Each hand of a small toy robot ends in a bare plastic stem, 3.6 mm thick and 6.0 mm long, with a 0.3 mm chamfer at its tip, standing on a flat shoulder 3.8 mm square. This piece covers it with a blunt end, and a child must be able to press it on by hand and have it stay without glue. Next to the stem the forearm leaves a space 8 mm across free round the stem's axis; nothing limits the length, the only load is handling, and 400,000 pieces a year are called for.

A thimble 7.0 mm across stays inside the 8 mm space and gives a child something to hold. It is 8.6 long, and its closed end is rounded with a 3 mm radius, so the stem no longer ends in an edge.

The bore is 6.6 deep. The cap therefore seats on the shoulder's four corners, which measure 5.4 across against its mouth of 4.4, with 0.6 left beyond the stem, and 2.0 mm of plastic closes the end. The side wall is about 1.6.

A plain bore would be loose or too stiff as the moulding varies. This one has three small ribs with their tips on a 3.4 mm circle, which are crushed as it goes on. The bore itself is 3.8, which leaves 0.1 all round the stem. A bore only 0.02 under the stem would be too stiff for a child: with ABS at 2200 N/mm², a friction of 0.3 and 5.4 mm of contact, the ring would press at 4.5 N/mm² and ask about 80 N besides the ribs, and each further 0.02 of tightness would add as much again. Here the ribs grip alone: crushed 0.1 deep at about 45 N/mm², they ask some 25 N, or 13 to 38 N with stem and bore each 0.05 off. A 0.3 lead-in starts the stem.

I mould it in ABS on a straight core pin with three fine grooves for the ribs, parted at the mouth. The bore has no draft, so a stripper sleeve pushes the cap off the pin by its rim. The outside narrows slightly toward the closed end, so it leaves the cavity freely.

The model, in CadQuery:

```python
"""Cap. Its mouth is at y = 0."""

import math
import cadquery as cq

PLAY = 0.2  # room round the stem, on the diameter
CRUSH = 0.2  # the tips of a socket's three ribs are this much under its peg, on the diameter
LEAD = 0.3  # lead-in of pegs and sockets
STEM_D = 3.6
STEM = (17.4, 23.4)
CAP_D, CAP_LENGTH = 7.0, 8.6

r = CAP_D / 2
top_r, rounding = r - 0.15, r - 0.5
lean = math.atan((r - top_r) / CAP_LENGTH)
reach = rounding / math.tan(math.pi / 4 + lean / 2)  # from the sharp corner to the ends of its rounding

cap = (
    cq.Workplane("XY")
    .moveTo(0, 0)
    .lineTo(r, 0)
    .lineTo(top_r + reach * math.sin(lean), CAP_LENGTH - reach * math.cos(lean))
    .tangentArcPoint((top_r - reach, CAP_LENGTH), relative=False)
    .lineTo(0, CAP_LENGTH)
    .close()
    .revolve(360, (0, 0), (0, 1))
)

# grips by its ribs alone, so a child can press it on
bore_r = (STEM_D + PLAY) / 2
floor = STEM[1] - STEM[0] + 0.6
bore = (
    cq.Workplane("XY")
    .polyline([(0, 0), (bore_r + LEAD, 0), (bore_r, LEAD), (bore_r, floor), (0, floor)])
    .close()
    .revolve(360, (0, 0), (0, 1))
)

# a sharp rib, its tip toward the axis
tip = (STEM_D - CRUSH) / 2
rib = (
    cq.Workplane("XZ", origin=(0, LEAD, 0))
    .polyline([(tip, 0), (tip + 0.4, -0.23), (tip + 0.4, 0.23)])
    .close()
    .extrude(-(floor - LEAD))
)
for degrees in (30, 150, 270):
    bore = bore.cut(rib.rotate((0, 0, 0), (0, -1, 0), degrees))

result = cap.cut(bore)
```
